Elastic body of a laminated spring pad, three of which carry a robot's tool. Datum: the pad's middle, z along its axis.

- Bonded steel: 21 shims, 17.5 mm across and 0.45 mm thick with a 3 mm hole, at 1.2 mm pitch; two ends whose faces are 25.95 mm apart. The ends are 18 mm across, stepped to 16 mm for the 4.4 mm next to the rubber.
- Stiffness: about 7.5 N/mm in shear and 1,400 N/mm lengthwise.
- Load: 88 N steady pull, 710 N at either stop, 4 mm of shear at full twist.
- The bond must not start to peel at the ends' edges.
- The pad must show which side faces outward.
- Room from the axis: 10 mm inward, 18 mm outward.
- Light oil mist.
- 1,500 a year, on a small hand-loaded press.

Soft in shear and stiff lengthwise means thin layers held by steel. I choose chloroprene, for the oil mist, compression moulded round its shims and ends.

- There are 22 layers, 0.75 mm thick and 17 mm across. With a modulus of 0.57 MPa, shear stiffness is 0.57 × 227 / 16.5 = 7.8 N/mm.
- The shims' rims stand 0.25 mm out of the rubber, so grooves in the mould can hold each one in place.
- Injected rubber would have to flow far into 0.75 mm gaps. Rubber discs laid between the shims before pressing avoid that.
- A skirt 1 mm thick wraps each end's 16 mm step, so the bond has no exposed edge under tension.
- The mould parts through a fin, 3.2 mm thick, that reaches 11 mm from the axis. It stays on and marks the outward side. Its thinner root runs on over both skirts.

The model, in build123d:

```python
"""Pad rubber. The layers between the shims, the skirts round both ends, and the fin."""

from build123d import *

EDGE = 0.3
SHIMS, SHIM_D, SHIM_PITCH = 21, 17.5, 1.2  # their rims are the pad's ribs
SHIM_T = 0.45
SHIM_HOLE = 3  # the rubber runs through it
LAYER_D = 17
LAYER_T = SHIM_PITCH - SHIM_T
STACK = SHIMS * SHIM_PITCH + LAYER_T
END_D = 18
END_T = 7
STEP_D, SKIRT = 16, 4.4  # the rubber wraps this step, so that the bond can't peel from its edge
PAD_L = STACK + 2 * END_T
FIN_T, FIN_REACH, FIN_PAST = 3.2, 11, 1.2  # joins all layers, and stays on as a tab
ROOT_T, ROOT_REACH = 2.4, 9.6  # its root runs on over both skirts
FLIP = Rot(180, 0, 0)


def half_section(corners, base=0):
    """Half section of a turned piece from (diameter, z) or (diameter, z, chamfer) corners; the height base becomes z = 0."""
    with BuildSketch(Plane.XZ) as section:
        Polygon(*[(c[0] / 2, c[1] - base) for c in corners], align=None)
        for d, z, size in (c for c in corners if len(c) == 3):
            chamfer(section.vertices().sort_by_distance((d / 2, z - base, 0))[0], size)
    return section.sketch


SHIM_PLACES = [Pos(0, 0, -STACK / 2 + LAYER_T + k * SHIM_PITCH) for k in range(SHIMS)]
END_PLACES = [Pos(0, 0, -PAD_L / 2), Pos(0, 0, PAD_L / 2) * FLIP]  # tool side, robot side


def pad_end_blank():
    """The outside of a pad's end: z = 0 lies in the plate's seat; the rubber is bonded to the other face and round the step."""
    section = half_section([(0, 0), (END_D, 0, EDGE), (END_D, END_T - SKIRT), (STEP_D, END_T - SKIRT), (STEP_D, END_T), (0, END_T)])
    with BuildPart() as blank:
        revolve(section, Axis.Z)
    return blank.part


def make_pad_shim():
    with BuildPart() as shim:
        with BuildSketch():
            Circle(SHIM_D / 2)
            Circle(SHIM_HOLE / 2, mode=Mode.SUBTRACT)
        extrude(amount=SHIM_T)
    return shim.part


def pad_outline():
    """The room of the rubber with its metal: stack, skirts, fin and the fin's root. The origin is the pad's middle."""
    outward = (Align.MIN, Align.CENTER, Align.CENTER)
    with BuildPart() as outline:
        Cylinder(LAYER_D / 2, STACK)
        with Locations(*[(0, 0, side * (STACK + SKIRT) / 2) for side in (-1, 1)]):
            Cylinder(END_D / 2, SKIRT)
        Box(FIN_REACH, FIN_T, STACK + 2 * FIN_PAST, align=outward)
        Box(ROOT_REACH, ROOT_T, STACK + 2 * SKIRT, align=outward)
    return outline.part


outline, shim, end = pad_outline(), make_pad_shim(), pad_end_blank()
with BuildPart() as rubber:
    add(outline)
    with Locations(*SHIM_PLACES):
        add(shim, mode=Mode.SUBTRACT)
    with Locations(*END_PLACES):
        add(end, mode=Mode.SUBTRACT)

result = rubber.part
```
